This part turns with a servo and carries the next section of a robot leg. Measure from the joint axis, midway between its two bearings.
- At +20.5 mm lies the back of a splined horn, 13 mm wide, flanks widening 5° toward the servo, nose 6.6 mm toward the load. An M2 screw holds it.
- At −20.5 mm lies the back of a bush, 13.6 mm wide with a round nose, flanks narrowing 10° toward the servo. It slides in from the side away from the load. A fixed M3 bolt runs through it to −27.9 mm and takes a locknut.
- The servo's housing sweeps a 23.1 mm radius through 180°.
- A plate lies 9.5 mm behind the axis. On two joints in three it is the web of another such part: its flat ends within 14 mm of the middle, along the axis, and within 17 mm of the axis, across it. On the leg's first joint it is the robot's, and its size is not given.
- The load takes two M3 screws 11 mm apart, along or across the axis, with 2.4 mm heads on the servo's side.

Horn and bolt are in place before this part goes on. It passes 0.18 N·m. Flat leads must be tied to it. Quantity: 15,000 a year.

A U reaches both bearings and leaves the middle free for the housing. I mould it in ABS, with the core leaving past the arm tips. The seats for horn and bush are therefore channels that open at the tips.

The arms are 3.6 mm thick, with 1.5 mm left outside each channel. That skin alone sees about 2.2 MPa from the torque: 180 N·mm / (1.5 × 17.9² / 6). The round tips have an 8.95 mm radius, and draft widens the flanks to 9.3 mm at the web (8.95 + 28.5 × tan 0.7°). Turned 90°, the flanks lie along the plate and clear it by 0.2 mm, however far it reaches. Tips of 9.3 mm would clear it too, but their flanks would widen to 9.65 mm and hit a flat plate that reaches more than 16 mm from the axis, by up to 0.15 mm. The web of another such part ends short of the arms and of this web, but the robot's plate has no given size.

I ask the designers of horn and bush to round their outer ends to the same 8.95 mm, flush with the tips. At their 9.3 mm they stand 0.35 mm proud, though they still clear the plate.

The web's inner face is 24.9 mm from the axis. Screw heads sink 1.6 mm into it, leaving a 2 mm floor and, toward the flanks, a 0.8 mm wall that the web's rounded edge thins to a sharp rim. They stand 0.8 mm proud and still clear the sweep by 1 mm. Four holes in a diamond let the load sit either way.

The bolt blocks a straight approach, so its bore is flared by 24°: the part hooks on tilted and swings upright over the horn. Two 3 mm holes in each arm take a cable tie.

CAD program (CadQuery, mm):

```python
"""Bracket."""

import math
import cadquery as cq

DRAFT = 0.7  # on long faces along a mould's pull
FIX_PITCH = 11  # between the load's two M3 screws
M3_CLEAR = 3.2
NUT_H = 2.4
EAR_Z = 6.3
HOLDER_H = 19.6
HOLDER_FLOOR = EAR_Z - HOLDER_H
SPAN, WALL, ARM_W, WEB = 44, 3.6, 17.9, 28.5  # ARM_W: at the tips, draft adds 0.7 at the web; WEB: from the pivot to the web's outer face
CORNER, CORNER_R, EDGE_R = 8.5, 7.5, 1.1
SPARE_X, SPARE_PITCH, SPARE_D, SPARE_SINK = 13.7, 9.6, 3, 0.45
RING_D, RING_W, RING_H = 8.8, 1.1, 0.3
PIVOT_BORE, HORN_BORE = 3.2, 2.3
HOOK_TILT = 24
HORN_SEAT_D, HORN_SEAT = 4.4, 0.4  # sinks the horn screw two diameters into the output
HEAD_SEAT_D, WEB_FLOOR = 5.9, 2  # counterbores inside the web
SKIN = 1.5  # arm left outside the insert's channel
INSERT_Z = SPAN / 2 - SKIN
HORN_W, HORN_T, HORN_NOSE, HORN_NOSE_R = 13, 3.3, 6.6, 4
HORN_FLANK, HORN_GRIP, NOSE_PLAY = 5, 0.1, 0.1  # the horn is a wedge, and this much wider than its seat
BUSH_W = 13.6
BUSH_T = 2.6
DOVETAIL = 10
HUB_PLAY = 0.4
HUB_H = INSERT_Z + HOLDER_FLOOR - NUT_H - HUB_PLAY


def tan(degrees):
    return math.tan(math.radians(degrees))


def polar(radius, degrees):
    return radius * math.cos(math.radians(degrees)), radius * math.sin(math.radians(degrees))


def tongue(plane, radius, length, way):
    """A round end about the origin, and flanks that open by the draft toward way (1 or -1) along x."""
    x, y = polar(radius, 90 + DRAFT)
    wide = y + (length - x) * tan(DRAFT)
    return (
        cq.Workplane(plane)
        .moveTo(way * x, y)
        .threePointArc((-way * radius, 0), (way * x, -y))
        .lineTo(way * length, -wide)
        .lineTo(way * length, wide)
        .close()
    )


def u_outline(inset, draft=0):
    """The bracket's U seen from the side, inset from its outer face; the arms open by draft."""
    half, back = SPAN / 2 - inset, inset - WEB
    corner = CORNER - inset * (2 - math.sqrt(2))
    arm = [(2 * ARM_W, half + 2 * ARM_W * tan(draft)), (back + corner, half + (back + corner) * tan(draft)), (back, half - corner)]
    points = [*arm, *[(x, -z) for x, z in reversed(arm)]]
    return cq.Sketch().polygon([*points, points[0]]).vertices("not >X").fillet(CORNER_R - inset)


CHANNEL_ROOF = cq.Plane((0, 0, 0), (1, 0, tan(DRAFT)), (tan(DRAFT), 0, -1))  # inserts hang from z = 0


def dovetail():
    """The bush's shape; it slides into the idler arm from the tip, and the bolt pins it there."""
    return tongue(CHANNEL_ROOF, BUSH_W / 2, ARM_W, 1).extrude(BUSH_T, taper=DOVETAIL)


def horn_key(width, nose):
    """The horn's shape: straight flanks that narrow toward its back, so that the horn screw wedges it into the driven arm."""
    flank = [(x, width / 2 + x * tan(DRAFT)) for x in (-nose, ARM_W)]
    points = [*[(x, -y) for x, y in flank], *reversed(flank)]
    outline = cq.Sketch().polygon([*points, points[0]]).vertices("<X").fillet(HORN_NOSE_R)
    return cq.Workplane(CHANNEL_ROOF).placeSketch(outline).extrude(HORN_T, taper=-HORN_FLANK)


def pivot_bore():
    """The bolt's bore through bush (under z = 0) and arm (over it). Each flares to one side for hooking on, and bears on the other."""
    slots = [
        cq.Workplane("XY", origin=(-z * tan(HOOK_TILT) / 2, 0, z))
        .slot2D(PIVOT_BORE + 0.1 + abs(z) * tan(HOOK_TILT), PIVOT_BORE)
        .val()
        for z in (-HUB_H - 1, 0, SKIN + 1)
    ]
    return cq.Workplane(obj=cq.Solid.makeLoft(slots, True))


# the inserts' places: driven arm, idler arm
ARMS = [
    cq.Plane((0, 0, INSERT_Z), (1, 0, 0), (0, 0, 1)),
    cq.Plane((0, 0, -INSERT_Z), (1, 0, 0), (0, 0, -1)),
]
WEB_HOLES = [polar(FIX_PITCH / 2, angle) for angle in range(0, 360, 90)]  # the load's two screws fit along or across the axis


def bracket_blank():
    """The U with its channels and the web's holes."""
    inside = cq.Workplane("XZ").placeSketch(u_outline(WALL, DRAFT)).extrude(ARM_W, both=True)
    return (
        cq.Workplane("XZ")
        .placeSketch(u_outline(0))
        .extrude(ARM_W, both=True)
        .cut(inside)
        .intersect(tongue("XY", ARM_W / 2, WEB + 1, -1).extrude(SPAN, both=True))
        # all round both sides, but not where the flanks run into the round tips
        .edges("not |Y")
        .filter(lambda e: abs(e.Center().x) > 1)
        .fillet(EDGE_R)
        .cut(horn_key(HORN_W - HORN_GRIP, HORN_NOSE + NOSE_PLAY).val().moved(ARMS[0].location))
        .cut(dovetail().val().moved(ARMS[1].location))
        .copyWorkplane(cq.Workplane("YZ", origin=(WALL - WEB, 0, 0)))
        .pushPoints(WEB_HOLES)
        .cboreHole(M3_CLEAR, HEAD_SEAT_D, WALL - WEB_FLOOR)
    )


# a low ring round each pivot
ring = (
    cq.Workplane("XZ")
    .moveTo(RING_D / 2, SPAN / 2)
    .threePointArc(((RING_D - RING_W) / 2, SPAN / 2 + RING_H), (RING_D / 2 - RING_W, SPAN / 2))
    .close()
    .revolve(360, (0, 0), (0, 1))
)
bracket = bracket_blank().union(ring).union(ring.mirror("XY"))

for arm in ARMS:
    bracket = (
        bracket.copyWorkplane(cq.Workplane(arm).workplane(offset=SKIN))
        .pushPoints([(-SPARE_X, -SPARE_PITCH / 2), (-SPARE_X, SPARE_PITCH / 2)])
        .cskHole(SPARE_D, SPARE_D + 2 * SPARE_SINK, 90, WALL + 1)
    )

result = (
    bracket.copyWorkplane(cq.Workplane("XY", origin=(0, 0, SPAN / 2)))
    .cboreHole(HORN_BORE, HORN_SEAT_D, HORN_SEAT, WALL)
    .cut(pivot_bore().val().moved(ARMS[1].location))
)
```
